Datum: hinge-pin axis and middle plane; mm.
- Closes a toy truck's metal cab from below and carries it on the hinge, 0 to 90°. The cab's weight gives 40 N mm.
- Cab, 60 wide: lower edge 17.2 below datum from the nose (83 ahead) to 58.4 ahead, then rising to 6.8 above at 18.4 ahead. Screw bosses: 67.4 ahead in the middle; 12.9 ahead at ±12.
- Hinge: 2.5 pin; ears' inner faces at ±16.65; a 6 × 1.5 O-ring each side, squeezed to 1.15.
- Five 0.7 wires cross the hinge, always covered. The rear wing brings a lid of radius 8 over it.
- Needing support from behind: headlamp mask (back 72.4 ahead, ears 19 to 24 out, 50 N thumb) and windscreen (33.8 ahead, 18.8 above at ±12.6, leaning 34°).
- Below: a deck through 67.4 ahead, 34.7 below, rising rearward at 30°; a hitch 13 wide, 75.3 to 81.7 ahead, its top 34.2 below.
- 60,000 a year.

One piece has to be lid, hinge and backing for two trim parts, so I mould it in ABS as a tub with 1.7 mm walls, its hollow side on the core.

The hinge is a knuckle of radius 8, hollow to 6.3. The wires enter over a sill, pass above the pin and leave downward behind it. Its cheeks reach ±16.4, which leaves 0.25 to each ear. A groove 0.9 deep in each cheek brings the O-ring's gap to 1.15. Slides form these cheeks. A third slide, in front, forms the two recesses in the nose, 0.6 deep and 19.5 to 26 out, which would lock in a straight draw.

Two ribs, 1.2 mm thick at the top and up to 1.9 at the foot, with 8 mm cross flanges rise to the windscreen's back. The foot is thicker than the wall, so the underside may show sink marks there; the deck hides them while the cab is down. Two more ribs stand 0.25 behind the mask, and a gusset braces each of them against the thumb. A post of 4 × 1.8 beside the front screw well takes a harder knock on the mask's middle.

The underside follows the deck's 30°, and a notch in front lets the floor swing past the hitch. Screw heads sink into wells from below.

CAD program (build123d, mm):

```python
"""Cab floor. x = 0 is the middle plane, y runs rearward and z up; the hinge-pin axis lies at y = 32.4, z = 95.2."""

import math
from functools import cache
from build123d import *

WALL = 1.7
ZINC_WALL = 1.3
RIB = 1.2
DRAFT, RIB_DRAFT = 1.0, 0.6
CORNER_R, ROOT_R = 0.9, 0.5  # inside corners: between walls, and at the roots of ribs and bosses
GAP = 0.15
CLEAR_D = 2.6
WELL_D = 5.2
PIN_EYE = 2.7
RING_GAP = 1.15
RING_GROOVE = 1.85
RING_STRETCH = 0.3
RING_FREE = 0.25
MEDIUM_RING = 6
CAB_HINGE = (32.4, 95.2)  # y, z
CAB_HALF, CAB_REAR, CAB_SEAM, CAB_REAR_SEAM, CAB_RAMP = 30, 27, 78, 102, (-26, 14)
NOSE = [(7, -48.7, 78), (29.5, -44.3, 78), (7, -43.6, 96.5)]
SCREEN = [(0, -13.6, 104), (22, -9.2, 104), (0, -3.6, 118.8)]
MASK = [(0, 65), (8.6, 65.6), (8.9, 79.2), (21.3, 79.6), (22, 89.7), (7, 88.8), (0, 88)]
MASK_BACK = -40
EAR_BRACE_X, EAR_BRACE = 22.5, [(-39, 55), (-39, 84), (-37, 84), (-20, 68), (-20, 55)]  # behind the ribs that back the ears: y, z
SNOUT_POST = (4, 0.4, 1.8, 88.5)  # between the mask and the cab's front screw boss: width, gap to the mask, thickness, top
CAB_SCREWS = [(0, -35, CAB_SEAM), (-12, 19.5, CAB_REAR_SEAM), (12, 19.5, CAB_REAR_SEAM)]
BUMPER_Z, BUMPER_Y, BUMPER_RECESS = 59.6, -46.3, (19.5, 26, 63.2, 67)
KNUCKLE_R, KNUCKLE_CHEEK, KNUCKLE_SILL, KNUCKLE_MOUTH = 8, (12.4, 16.4), 2.1, 3.6  # x from and to; z of the way in and y of the way out, from the axis
SCREEN_RIB_X, SCREEN_RIB, SCREEN_RIB_FLANGE = 12.6, [(-8, 60), (-8, 116), (2, 116), (15, 101.5), (18, 101.5), (18, 60)], (8, 0.4, 114)  # y, z; width, y, top
HITCH_NOTCH_Y = -41.6  # the floor swings clear of the hitch by 0.6
DECK_FRONT = (-35, 60.5)
DECK_SLOPE = 30
HITCH = (6.5, 53.5, 61, -49.3)


def across(axis, at):
    """The sketch plane square to an axis. Its coordinates are (y, z) for x, (x, z) for y and (x, y) for z."""
    return {"x": Plane.YZ.offset(at), "y": Plane.XZ.offset(-at), "z": Plane.XY.offset(at)}[axis]


def along(axis, length):
    return Vector(*(length * (axis == name) for name in "xyz"))


def outline(points, corner=0):
    with BuildSketch() as sketch:
        with BuildLine():
            Polyline(*points, close=True)
        make_face()
        if corner:
            fillet(sketch.vertices(), corner)
    return sketch.sketch


def span(u0, u1, v0, v1, corner=0):
    return outline([(u0, v0), (u1, v0), (u1, v1), (u0, v1)], corner)


def circle(at, d):
    with BuildSketch() as sketch:
        with Locations(at):
            Circle(d / 2)
    return sketch.sketch


def whole(half):
    """An outline that is symmetric about u = 0, from its right half."""
    return [*half, *((-u, v) for u, v in half[::-1] if u)]


def pad(sketch, axis, start, end, lean=0):
    """A sketch extruded along an axis; its sides lean in by the draft from start to end."""
    plane, way = across(axis, start), along(axis, end - start)
    solids = []
    for face in sketch.faces():
        solid = Solid.extrude(plane * face, way)
        if lean:
            sides = [f for f in solid.faces() if abs(f.normal_at().dot(way.normalized())) < 0.5]
            solid = solid.draft(sides, Plane(plane.origin, z_dir=way), lean)
        solids.append(solid)
    return solids[0] if len(solids) == 1 else Part(solids)


def post(at, axis, start, end, d, lean=0):
    """A round boss or hole, d across at its start."""
    plane = Plane(across(axis, start).from_local_coords(at), z_dir=along(axis, end - start))
    length = abs(end - start)
    if lean:
        return Solid.make_cone(d / 2, d / 2 - length * math.tan(math.radians(lean)), length, plane)
    return Solid.make_cylinder(d / 2, length, plane)


def turned(profile, plane=Plane.XY, angle=360):
    """A profile of (radius, height) revolved about the plane's normal."""
    face = plane.location * (Plane.XZ * outline(profile).face())
    return Solid.revolve(face, angle, Axis(plane.origin, plane.z_dir))


def brick(x0, x1, y0, y1, z0, z1):
    return Solid.make_box(abs(x1 - x0), abs(y1 - y0), abs(z1 - z0), Plane((min(x0, x1), min(y0, y1), min(z0, z1))))


def facet(corners, out):
    """The plane through three corners, facing the way of out."""
    a, b, c = map(Vector, corners)
    normal = (b - a).cross(c - a)
    return Plane(a, z_dir=normal if normal.dot(Vector(out)) > 0 else -normal)


def facing(point, normal):
    return Plane(point, z_dir=normal)


def slope(degrees):
    return math.tan(math.radians(degrees))


def block(walls, ends=(), inset=0, past=0, twin=True):
    """A block trimmed to facets. Walls move in by inset, open ends move out by past; twin mirrors every facet about x = 0."""
    planes = [p.offset(-inset) for p in walls] + [p.offset(past) for p in ends]
    if twin:
        planes += [Plane((-p.origin.X, p.origin.Y, p.origin.Z), z_dir=(-p.z_dir.X, p.z_dir.Y, p.z_dir.Z)) for p in planes if abs(p.z_dir.X) > 1e-9]
    with BuildPart() as body:
        Box(500, 500, 500)
        for plane in planes:
            split(bisect_by=plane, keep=Keep.BOTTOM)
    return body.part.solid()


def soften(solid, radius, keep):
    """Rounds the edges whose middle passes the test."""
    return solid.fillet(radius, [e for e in solid.edges() if keep(e.center())]) if radius > 0.2 else solid


def touches(shape, at):
    return any(solid.is_inside(at, 0.01) for solid in shape.solids())


def round_inside(piece, radius, keep=lambda c: True, longer=0):
    """Rounds the sharp inside corners of the piece in hand that are longer than a given length, and whose middle passes the test."""
    solid, sides = piece.part.solid(), {}
    for face in solid.faces():
        for edge in face.edges():
            sides.setdefault(edge, []).append(face)
    corners = []
    for edge, faces in sides.items():
        if len(faces) == 2 and edge.length > longer and keep(middle := edge @ 0.5):
            a, b = (face.normal_at(middle) for face in faces)
            if a.get_angle(b) > 40 and solid.is_inside(middle + (a - b) * 0.02):
                corners.append(edge)
    fillet(corners, radius)


def blend(piece, *ribs, radius=ROOT_R, keep=lambda c: True, longer=0):
    """Joins ribs or bosses to the piece in hand, and rounds their roots."""
    join(*ribs)
    round_inside(piece, radius, lambda c: keep(c) and any(touches(rib, c) for rib in ribs), longer)


def pair(shape):
    return [shape, shape.mirror(Plane.YZ)]


def cut(*shapes):
    add([s for shape in shapes for s in shape.solids()], mode=Mode.SUBTRACT)


def join(*shapes):
    add([s for shape in shapes for s in shape.solids()])


def common(a, b):
    return Part((a & b).solids())


def ring_groove(at, axis, face, way, bore):
    """The groove for a friction ring, in a face that looks along the axis (way = 1) or against it (way = -1)."""
    r, deep = (bore + RING_STRETCH) / 2, RING_GAP - RING_FREE
    plane = Plane(across(axis, face).from_local_coords(at), z_dir=along(axis, way))
    return turned([(r, -deep), (r + RING_GROOVE, -deep), (r + RING_GROOVE + 0.02, 0.5), (r - 0.02, 0.5)], plane)


def from_hinge(*points):
    """Points (y, z) that are given from the cab's hinge."""
    return [(CAB_HINGE[0] + y, CAB_HINGE[1] + z) for y, z in points]


def below_seam():
    """All that lies under the seam between the zinc cab and its plastic floor."""
    return pad(outline([(-90, CAB_SEAM), (CAB_RAMP[0], CAB_SEAM), (CAB_RAMP[1], CAB_REAR_SEAM), (90, CAB_REAR_SEAM), (90, 0), (-90, 0)]), "x", -90, 90)


def mask_outline(grow=0):
    with BuildSketch() as sketch:
        add(outline(whole(MASK)))
        if grow:
            offset(amount=grow, kind=Kind.INTERSECTION)
    return sketch.sketch


def deck():
    return facing((0, *DECK_FRONT), (0, -slope(DECK_SLOPE), 1))


@cache
def tub(inset=0):
    front = facet([NOSE[0], NOSE[1], (NOSE[0][0], BUMPER_Y, BUMPER_Z)], (0, -1, 0))
    side = facing((CAB_HALF - 0.1, 0, CAB_SEAM), (1, 0, -slope(RIB_DRAFT)))
    under = Plane(deck().offset(0.02).origin, z_dir=-deck().z_dir)
    rear = facing((0, CAB_REAR, CAB_REAR_SEAM), (0, 1, -slope(DRAFT)))
    body = block([front, side, under, rear, facing((0, 0, BUMPER_Z), (0, 0, -1))], [facing((0, 0, 110), (0, 0, 1))], inset, inset)
    return body if inset > 0.7 else soften(body, 1.6, lambda c: c.Y < -40 and abs(c.X) > 25 and 70 < c.Z < 100)


def floor_front_openings():
    x0, x1, z0, z1 = BUMPER_RECESS
    return [pad(mask_outline(GAP), "y", -38, -70, -DRAFT / 2) - tub(WALL + 0.3) - brick(-40, 40, -80, 0, CAB_SEAM + 1, 100),
            brick(-HITCH[0] - 0.4, HITCH[0] + 0.4, -70, HITCH_NOTCH_Y, 50, HITCH[2] + 0.5),
            *pair(pad(span(x0, x1, z0, z1), "y", -38, -70) - tub(0.6)), brick(-MASK[1][0], MASK[1][0], BUMPER_Y + 1.2, -70, BUMPER_Z - 1, MASK[1][1] + 0.5) - tub(0.6)]


def floor_wells():
    return [post((x, y), "z", z - WALL, 50, WELL_D, -DRAFT) for x, y, z in CAB_SCREWS]


def trough():
    """The knuckle's hollow: the wires come in over a sill, pass over the pin, and leave downward behind it."""
    r, far = KNUCKLE_R - WALL, 2 * KNUCKLE_R
    with BuildSketch() as hollow:
        add(circle(CAB_HINGE, 2 * r))
        add(outline(from_hinge((-r, 0), (-r - 0.1, KNUCKLE_SILL), (-KNUCKLE_R, KNUCKLE_SILL), (-KNUCKLE_R, far), (far, far), (far, -far), (KNUCKLE_MOUTH, -far), (KNUCKLE_MOUTH, 0))))
    return common(pad(hollow.sketch, "x", -20, 20), block([facing((KNUCKLE_CHEEK[0], *CAB_HINGE), (1, 0, -slope(RIB_DRAFT)))]))


def knuckle_groove():
    return ring_groove(CAB_HINGE, "x", KNUCKLE_CHEEK[1], 1, MEDIUM_RING)


def screen_rib():
    """A rib with a cross flange, from the rear screw boss to the windscreen's back."""
    wide, y, top = SCREEN_RIB_FLANGE
    web = block([facing((SCREEN_RIB_X + s * RIB / 2, 0, top), (s, 0, slope(RIB_DRAFT))) for s in (-1, 1)] + [facing((0, SCREEN_RIB[0][0] + 1.5, top), (0, -1, slope(DRAFT)))], twin=False)
    flange = pad(span(SCREEN_RIB_X - wide / 2, SCREEN_RIB_X + wide / 2, y - RIB / 2, y + RIB / 2), "z", top, 60, -RIB_DRAFT)
    behind = block([facet(SCREEN, (0, -1, 0)), Plane(deck().origin, z_dir=-deck().z_dir).offset(ZINC_WALL + 0.3)], inset=ZINC_WALL + 1.1 + GAP)
    return common(common(pad(outline(SCREEN_RIB), "x", 0, 30), web) + flange, behind)


def ear_brace():
    """A gusset from the floor to the rib behind the mask's ear."""
    web = block([facing((EAR_BRACE_X + s * RIB / 2, 0, EAR_BRACE[1][1]), (s, 0, slope(RIB_DRAFT))) for s in (-1, 1)], twin=False)
    return common(pad(outline(EAR_BRACE), "x", 0, CAB_HALF), web)


def snout_post():
    """It rises along the front screw well, and passes a knock on the snout on to the cab's zinc boss."""
    wide, gap, thick, top = SNOUT_POST
    bar = pad(span(-wide / 2, wide / 2, MASK_BACK + gap, MASK_BACK + gap + thick), "z", top, 55, -RIB_DRAFT)
    return bar.chamfer(0.5, None, bar.faces().sort_by(Axis.Z)[-1].edges())


@cache
def make_cab_floor():
    with BuildPart() as floor:
        add(tub())
        cut(tub(WALL))
        add(below_seam(), mode=Mode.INTERSECT)
        round_inside(floor, CORNER_R)
        inside = tub(WALL / 2) + brick(-20, 20, -20, 20, 100, 120)
        blend(floor, *(common(post((x, y), "z", z, 55, WELL_D + 2.6, -DRAFT), inside) for x, y, z in CAB_SCREWS), keep=lambda c: c.Y < 0)
        join(common(snout_post(), inside))
        blend(floor, *pair(screen_rib()), keep=lambda c: c.Z < CAB_REAR_SEAM - 1)
        # ribs that pilot the cab and back the mask's ears
        y0, y1 = MASK_BACK + 0.25, MASK_BACK + 0.25 + RIB + 0.2
        blend(floor, *pair(common(pad(span(21, CAB_HALF, y0, y1), "z", CAB_SEAM, 55, -RIB_DRAFT), inside)))
        join(*pair(pad(span(21, CAB_HALF - ZINC_WALL - 0.3, y0, y1), "z", CAB_SEAM, CAB_SEAM + 7, RIB_DRAFT)))
        blend(floor, *pair(common(ear_brace(), inside)), keep=lambda c: c.Y > y1 + 3)
        # the knuckle; its cheeks run on into the rear screw bosses, and each has a groove for a friction ring
        y, z = CAB_HINGE
        inner, outer = KNUCKLE_CHEEK
        with BuildSketch() as knuckle:
            add(circle(CAB_HINGE, 2 * KNUCKLE_R))
            add(span(CAB_REAR - 1, y, z, CAB_REAR_SEAM))
            add(span(0, 60, 0, CAB_REAR_SEAM), mode=Mode.INTERSECT)
        join(pad(knuckle.sketch, "x", -outer, outer))
        join(*pair(common(pad(span(inner + 0.2, outer - 1.2, CAB_SCREWS[1][1], CAB_REAR), "z", CAB_REAR_SEAM, 80, -RIB_DRAFT), inside)))
        cut(trough(), *pair(knuckle_groove()), post(CAB_HINGE, "x", -30, 30, PIN_EYE))
        cut(*floor_wells(), *floor_front_openings())
        cut(*(post((x, y), "z", z - 3, z + 1, CLEAR_D) for x, y, z in CAB_SCREWS))
    return floor.part


result = make_cab_floor()
```
